- Carries the motor that turns a robot's tool shaft, and slides to tension its belt.
- Datum: motor axis, on the seat in the arm's casting; z is up.
- The motor stands above, shaft down: 40 mm square flange, Ø30 pilot 2.5 mm high, two 4.5 mm holes at (16.3, −16.3) and (−16.3, 16.3), screwed from the motor's side. It weighs 0.6 kg.
- A Ø18.5 collar on the shaft reaches z 1.5.
- M4 threads in the seat at (27.1, −17) and (13.1, 26).
- Travel: ±2 mm along x.
- Pocket walls at x 37, y −23.5 and y 32.5; open toward −x.
- The elbow's motor stands in the same pocket, beside the plate, from z −3.5 up: its flat side is at x 24.1, from y −2.5 up; below that its corner runs round to y −6, at a radius of 40 mm about (54.1, 24).
- Belt: 14 mm below the seat, pulling toward (−39.8, 8) with 105 N at peak; allow double for pretension.
- One per robot, 500 robots a year.

Belt pull, not weight, rules here: about 210 N, 14 mm below the seat. Two M4 screws clamp the plate with some 4 kN each, so friction of 0.15 holds 1.2 kN and the plate won't creep along its slots.

I use 5 mm S235, laser cut and zinced. The thickness gives the motor's M4 screws over five turns of thread, so no nuts are needed underneath, and it takes the 2.5 mm pilot with room below for the collar. The Ø30 bore goes right through. Bore and threads are machined in one set-up after cutting, since they place the pulley.

The outline is a 42 mm square with a lobe to each frame screw. The slots are 4.5 mm wide and 8.5 mm long, both along x, nearly in line with the belt. At the end of its travel the plate stays 0.8 mm off the pocket's wall, and the square's edge, then at x 23, 1.1 mm off the elbow's motor.

The model, in build123d:

```python
"""Roll plate."""

import math
from functools import cache
from typing import NamedTuple
from build123d import *

OUTER = 153
LEAD_IN = 0.5
PITCH = {3: 0.5, 4: 0.7, 8: 1.25}
CLEAR = {3: 3.4, 4: 4.5}
GROOVE_W = 2


class Servo(NamedTuple):
    """An AC servo with the usual square flange."""
    side: float
    corner_d: float
    pilot_d: float
    pilot_h: float
    pcd: float
    angles: tuple
    flange_t: float
    shaft_d: float
    shaft_l: float
    encoder_d: float
    encoder_h: float
    key: tuple  # to DIN 6885 A: wide, long, its middle from the flange, depth of its seat


SMALL = Servo(40, 54, 30, 2.5, 46, (45, 225), 6, 8, 25, 34, 20, (3, 16, 13, 1.8))  # 100 W, with the 3 mm key that such servos have
GT_PITCH = 3
GT_DEPTH = 1.14
GT_CORD = 0.38


class Pulley(NamedTuple):
    """A toothed pulley for 3GT belts; low and high bound its teeth."""
    teeth: int
    low: float
    high: float

    @property
    def pitch_r(self):
        return self.teeth * GT_PITCH / math.tau

    @property
    def r(self):
        return self.pitch_r - GT_CORD

    @property
    def root_r(self):
        return self.r - GT_DEPTH

    @property
    def h(self):
        return self.high - self.low


def centres(a, b, length):
    """How far apart two pulleys stand in a belt of that pitch length."""
    free = length - math.pi * (a.pitch_r + b.pitch_r)
    return (free + math.sqrt(free**2 - 8 * (a.pitch_r - b.pitch_r) ** 2)) / 4


def beyond(start, span, y):
    """The point at that y which lies span behind start."""
    return start[0] + math.sqrt(span**2 - (y - start[1]) ** 2), y


ROLL_PULLEY, IDLER_PULLEY, FIRST_BELT = Pulley(16, 6.5, 17.5), Pulley(48, 6.5, 17.5), (183, 10)
IDLER_PINION, SPLINE_PULLEY, SECOND_BELT = Pulley(18, 18.5, 34.5), Pulley(60, 18.5, 34.5), (246, 15)
QUILL = (-OUTER, 0)
IDLER = beyond(QUILL, centres(SPLINE_PULLEY, IDLER_PINION, SECOND_BELT[0]), -16)
ROLL = beyond(IDLER, centres(IDLER_PULLEY, ROLL_PULLEY, FIRST_BELT[0]), -24)
PLATE_T = 5
SLOT_TRAVEL = 4
LOBE_R = 4.5
ROLL_SCREWS = [(-27, -41), (-41, 2)]
BRAKE_PCD = 38
UP = (0, 0, 1)


def polar(d, angles, centre=(0, 0)):
    return [(centre[0] + d / 2 * math.cos(math.radians(a)), centre[1] + d / 2 * math.sin(math.radians(a))) for a in angles]


def level(points, z, centre=(0, 0)):
    return [(centre[0] + x, centre[1] + y, z) for x, y in points]


def polygon(points):
    return Face(Wire.make_polygon(points))


def chamfered(points):
    """The corners of a profile; a third number breaks that corner by so much."""
    corners = []
    for before, here, after in zip([points[-1], *points], points, [*points[1:], points[0]]):
        p = Vector(*here[:2])
        corners += [tuple(p + (Vector(*q[:2]) - p).normalized() * here[2])[:2] for q in (before, after)] if len(here) > 2 else [here]
    return corners


def section(points):
    """Half the section of a round piece, from (radius, z)."""
    return polygon([(r, 0, z) for r, z in chamfered(points)])


def tube(bore, outside, low, high, edge=()):
    return [(bore / 2, low, *edge), (outside / 2, low, *edge), (outside / 2, high, *edge), (bore / 2, high, *edge)]


def wrap(circles):
    """The outline of a band round circles (x, y, radius) that are listed anticlockwise."""
    spans = []
    for (x, y, r), (u, v, s) in zip(circles, circles[1:] + circles[:1]):
        normal = math.degrees(math.atan2(v - y, u - x) - math.acos((r - s) / math.hypot(u - x, v - y)))
        spans.append(Edge.make_line(*polar(2 * r, [normal], (x, y)), *polar(2 * s, [normal], (u, v))))
    return Face(Wire([e for s, n in zip(spans, spans[1:] + spans[:1]) for e in (s, Edge.make_tangent_arc(s @ 1, s % 1, n @ 0))]))


class Holes(NamedTuple):
    """Like holes. kind: drill, tap, ream, pocket (milled), bore (H7, with a lead-in) or groove (for an O-ring of bore d)."""
    at: list
    kind: str
    d: float
    depth: float
    out: tuple = UP  # the way they open
    through: bool = False
    sink: float = 0  # diameter of a countersink
    pilot: float = 0  # depth of the tap drill, where it runs on

    @property
    def drilled(self):
        return self.pilot or self.depth + (0 if self.through or self.kind != "tap" else 3 * PITCH[self.d])

    def profile(self):
        r, sink = self.d / 2, self.sink / 2 or (self.d / 2 + LEAD_IN) * (self.kind == "bore")
        if self.kind == "groove":
            return tube(self.d, self.d + 2 * GROOVE_W, -self.depth, 0)
        mouth = [(0, 1), (sink + 1, 1), (r, r - sink)] if sink else [(0, 0), (r, 0)]
        core = [(r - PITCH[self.d] / 2, -self.depth), (r - PITCH[self.d] / 2, -self.drilled)] if self.drilled > self.depth else []
        return [*mouth, (r, -self.depth), *core, (0, -self.drilled)]

    def seats(self, above=0):
        return [Plane(p, z_dir=self.out).offset(above).location for p in self.at]


def cut(*groups):
    """Takes holes out of the part that is being built."""
    for holes in groups:
        with Locations(*holes.seats()):
            add(Solid.revolve(section(holes.profile()), 360, Axis.Z), mode=Mode.SUBTRACT)


def plate(outline, thickness, *holes):
    with BuildPart() as piece:
        extrude(outline, thickness, dir=UP)
        cut(*holes)
    return piece.part


def slot(x, y, r=CLEAR[4] / 2):
    return wrap([(x - SLOT_TRAVEL / 2, y, r), (x + SLOT_TRAVEL / 2, y, r)])


@cache
def motor_plate_blank(motor, screws, braked=False):
    """A square round the motor, with a slotted lobe for each screw; the origin is the motor's axis."""
    lobes = [(x - motor[0], y - motor[1]) for x, y in screws]
    with BuildSketch() as blank:
        RectangleRounded(SMALL.side + 2, SMALL.side + 2, 3)
        if braked:
            add(wrap([(0, 0, SMALL.side / 2), (-BRAKE_PCD / 2, 0, 4)]))
        for x, y in lobes:
            add([slot(x, y, LOBE_R + 0.7), wrap([(x, y, LOBE_R + 0.7), (0.55 * x, 0.55 * y, LOBE_R + 4)])])
        for x, y in lobes:
            add(slot(x, y), mode=Mode.SUBTRACT)
    return blank.face()


PLATE_HOLES = {
    "motor pilot": Holes([(0, 0, PLATE_T)], "bore", SMALL.pilot_d, PLATE_T, through=True),
    "motor screws": Holes(level(polar(SMALL.pcd, [-a for a in SMALL.angles]), PLATE_T), "tap", 4, PLATE_T, through=True),
}

result = plate(motor_plate_blank(ROLL, tuple(ROLL_SCREWS)), PLATE_T, *PLATE_HOLES.values())
```
